- Stiffens the corner between the left leg and the foot of a sheet metal folder against rocking from front to back.
- Datum: the centre of the leg where it meets the foot's level top.
- The leg is 50 mm square with 7 mm corners. It leans 31 degrees from upright, toward the machine's middle, which is to the right when seen from the front. Its front face is upright, 25 mm in front of the datum.
- The foot's top is 80 mm wide, 70 mm of it flat, and runs 381 mm forward from the datum.
- Folding the thickest sheet, with the machine anchored, bends the leg rearward with up to 460 N m at the datum.
- The front pad's anchors, 364 mm in front of the datum, must stay within reach.
- Damp surroundings; 300 pieces a year.

The leg is pushed rearward, so a brace in front of it works in tension. It meets the foot 90 mm in front of the leg and the leg 90 mm up its slope, at 45 degrees in the leg's leaning plane. That makes it 127 mm long and leaves the anchors well clear.

If it took the whole moment alone, its pull would be 460 N m / 81 mm = 5.7 kN. A square tube of 25 × 25 × 2 mm has 177 mm², so that is 32 MPa, and S235 is enough. At 25 mm wide it also lies within the 36 mm flat of the leg's front.

The piece is sawn from stock. The upper cut is a plain 45 degrees, because the leg's front face is upright. The lower cut is compound, 45 degrees one way and 40 the other, because the brace leans sideways with the leg while the foot is level. This cut gives the brace a hand, so it fits the left leg only.

CAD program (build123d, mm):

```python
"""Left foot brace. It lies along x, from the middle of its lower cut, which sits on the foot's top 115 in front of the datum."""

from math import atan, cos, degrees, radians, sin, tan
from build123d import *

LEG_TUBE = (50, 50, 4, 7)
FOOT_TUBE = (80, 40, 3, 5)
LIGHT_TUBE = (25, 25, 2, 3)
BED_MID = 77
LEG_ANGLE = 31
FOOT_X = 905
PAD_T = 5
FOOT_TOP = PAD_T + FOOT_TUBE[1]
FOOT_BRACE_REACH = 90
LEG_Y = BED_MID - 1  # the leg's middle from front to rear; y points to the rear


def member(start, end, start_face=None, end_face=None, across=(0, 1, 0)):
    """A sawn member between two faces, given by their normals: its place, its length, and mitre and bevel of each cut."""
    way = Vector(end) - Vector(start)
    plane = Plane(start, x_dir=way, z_dir=way.cross(Vector(across)))
    normals = [Vector(face) if face else way for face in (start_face, end_face)]
    cuts = [tuple(-degrees(atan(n.dot(a) / n.dot(plane.x_dir))) for a in (plane.y_dir, plane.z_dir)) for n in normals]
    return {"place": plane.location, "size": (way.length, *cuts)}


def leg_x(z):
    """The centre line of the right leg."""
    return FOOT_X - (z - FOOT_TOP) * tan(radians(LEG_ANGLE))


def foot_brace(side):
    """At 45 degrees in the leaning plane of the leg."""
    front, top = LEG_Y - LEG_TUBE[0] / 2, FOOT_TOP + FOOT_BRACE_REACH * cos(radians(LEG_ANGLE))
    return member((side * FOOT_X, front - FOOT_BRACE_REACH, FOOT_TOP), (side * leg_x(top), front, top), LEVEL, (0, 1, 0), (LEG_FACE[0], 0, side * LEG_FACE[2]))


LEVEL = (0, 0, 1)
LEG_FACE = (cos(radians(LEG_ANGLE)), 0, sin(radians(LEG_ANGLE)))


def box_section(width, height, wall, radius):
    with BuildSketch() as section:
        RectangleRounded(width, height, radius)
        RectangleRounded(width - 2 * wall, height - 2 * wall, radius - wall, mode=Mode.SUBTRACT)
    return section.sketch


def sawn(section, length, start=(0, 0), end=(0, 0)):
    """Stock along x from 0 to length; start and end are the mitre and bevel of the saw cuts."""
    spare = 100
    with BuildPart() as stock:
        extrude(Plane.YZ.offset(-spare) * section, amount=length + 2 * spare)
        for x, (mitre, bevel), keep in ((0, start, Keep.TOP), (length, end, Keep.BOTTOM)):
            split(bisect_by=Plane((x, 0, 0), z_dir=(1, -tan(radians(mitre)), -tan(radians(bevel)))), keep=keep)
    return stock.part


result = sawn(box_section(*LIGHT_TUBE), *foot_brace(-1)['size'])
```
